- Closes a drone's hub from above and shares the arms' bending: 358 N in its plane from each of six arms.
- Datum: hub centre, x right, y back.
- Root blocks below at radius 82 mm, every 60° from +x. M3 fixings from each centre (radial, tangential): (±14, ±13.5) and (−14, 0), all from above.
- A circuit board 105 mm across hangs centrally from a tray above, through this plate.
- Arm plugs lie below at radius 56 to 69: one each at 30°, 150°, 210°, 330°, two side by side at 270°. Fingers reach them from above.
- Four M3 posts screw in from above at (±71, ±22); no hand fits below.
- Two battery sockets, bodies 22 x 11 mm, at (0, 79) and (0, 96); M3 screws at x ±16.
- A key passes down to bolts at (±78, ±29), (±78, ±47) and a nut at (0, −90).
- Leads pass up through the plate near (±80, ±40) to a deck on the posts.
- 30 a year, used outdoors.

The plate goes on over arms that are already in place, so access shapes it as much as load does. It is laser-cut from 2 mm 6061-T6 and anodised.

A central hole of 56 mm radius clears the board by almost 4 mm. Five windows break out from its edge over the arm plugs. Four are 28 x 24 mm and the front one is 34 mm wide, because two plugs lie there.

Five more windows, 18 x 34 mm, are for a key to the leg bolts and the button's nut. Four leave about 5 mm of rim and the front one about 3.5 mm, so the plate stays a closed ring there. The front one sits 2 mm further out than the others, with its outer edge at y = −98, because a socket for the nut's 10 mm flats is about 14 mm across. At the others' radius the nut's centre would lie 6 mm inside that edge and the socket would foul the rim by 1 mm; now it lies 8 mm inside, and the socket passes with 1 mm to spare. The window keeps its size, so the web on its inner side gains the 2 mm that the rim gives up. At the back, a 24 mm notch takes both battery sockets and runs out through the edge.

The posts screw into clinched nuts in 4.2 mm holes, since nobody can hold a loose nut underneath. The remaining fixings have 3.4 mm clearance holes.

The model, in build123d:

```python
"""Top plate."""

import math
from build123d import *

CLEAR = {2.5: 2.9, 3: 3.4, 4: 4.5}  # clearance holes
CLINCH_D = 4.2
ROTORS = 6
PLATE_R = 102
PLATE_T = 2
HATCH_R, REACH_SIZE, REACH_FRONT = 56, (28, 24), 34  # with the packs out, fingers reach the arms' plugs through the tray and the top plate
CLAMP_MID = 82
CLAMP_STEP = 14
CLAMP_BOLTS = 27
POSTS = [(a * 71, b * 22) for a in (1, -1) for b in (-1, 1)]
INLET_YS = (79, 96)
INLET_BODY = (22, 11, 22)
INLET_SCREWS = 32


def polar(r, angle, z=0):
    return (r * math.cos(math.radians(angle)), r * math.sin(math.radians(angle)), z)


TURNS = [Rot(0, 0, 360 * k / ROTORS) for k in range(ROTORS)]
ROOT_SOLID = [(a * CLAMP_STEP, -CLAMP_BOLTS / 2) for a in (-1, 1)]  # screws into threads in the root blocks
ROOT_THROUGH = [*[(a * CLAMP_STEP, CLAMP_BOLTS / 2) for a in (-1, 1)], (-CLAMP_STEP, 0)]  # bolts right through the root blocks
ROOT_SCREWS, ROOT_BOLTS = ([(turn * Pos(CLAMP_MID + x, y)).position for turn in TURNS for x, y in spots] for spots in (ROOT_SOLID, ROOT_THROUGH))
INLET_SPOTS = [(s * INLET_SCREWS / 2, y) for y in INLET_YS for s in (1, -1)]


def reach_windows():
    """Over the arms' plugs: one in each gap at the sides, and a wider one over the two in front."""
    with BuildSketch(mode=Mode.PRIVATE) as windows:
        with Locations(*[Location(polar(HATCH_R, a), a) for a in (30, 150, 210, 330)]):
            RectangleRounded(*REACH_SIZE, 5)
        with Locations((0, -HATCH_R)):
            RectangleRounded(REACH_FRONT, REACH_SIZE[0], 5)
    return windows.sketch


windows = reach_windows()
with BuildPart() as plate:
    with BuildSketch():
        Circle(PLATE_R)
        Circle(HATCH_R, mode=Mode.SUBTRACT)
        add(windows, mode=Mode.SUBTRACT)
        with Locations((0, INLET_YS[0] - INLET_BODY[1] / 2 - 1)):
            RectangleRounded(INLET_BODY[0] + 2, 40, 2, align=(Align.CENTER, Align.MIN), mode=Mode.SUBTRACT)  # the packs' sockets
        with Locations(*ROOT_SCREWS, *ROOT_BOLTS, *INLET_SPOTS):
            Circle(CLEAR[3] / 2, mode=Mode.SUBTRACT)
        with Locations(*POSTS):
            Circle(CLINCH_D / 2, mode=Mode.SUBTRACT)
        with Locations(*[Location(polar(89 if a == 270 else 87, a), a) for a in (30, 150, 210, 270, 330)]):
            RectangleRounded(18, 34, 7, mode=Mode.SUBTRACT)  # leads to the deck, a key to the legs' bolts and, further out in front, a socket to the button's nut
        with PolarLocations(CLAMP_MID, ROTORS):
            RectangleRounded(17, 20, 5, mode=Mode.SUBTRACT)
    extrude(amount=PLATE_T)

result = plate.part
```
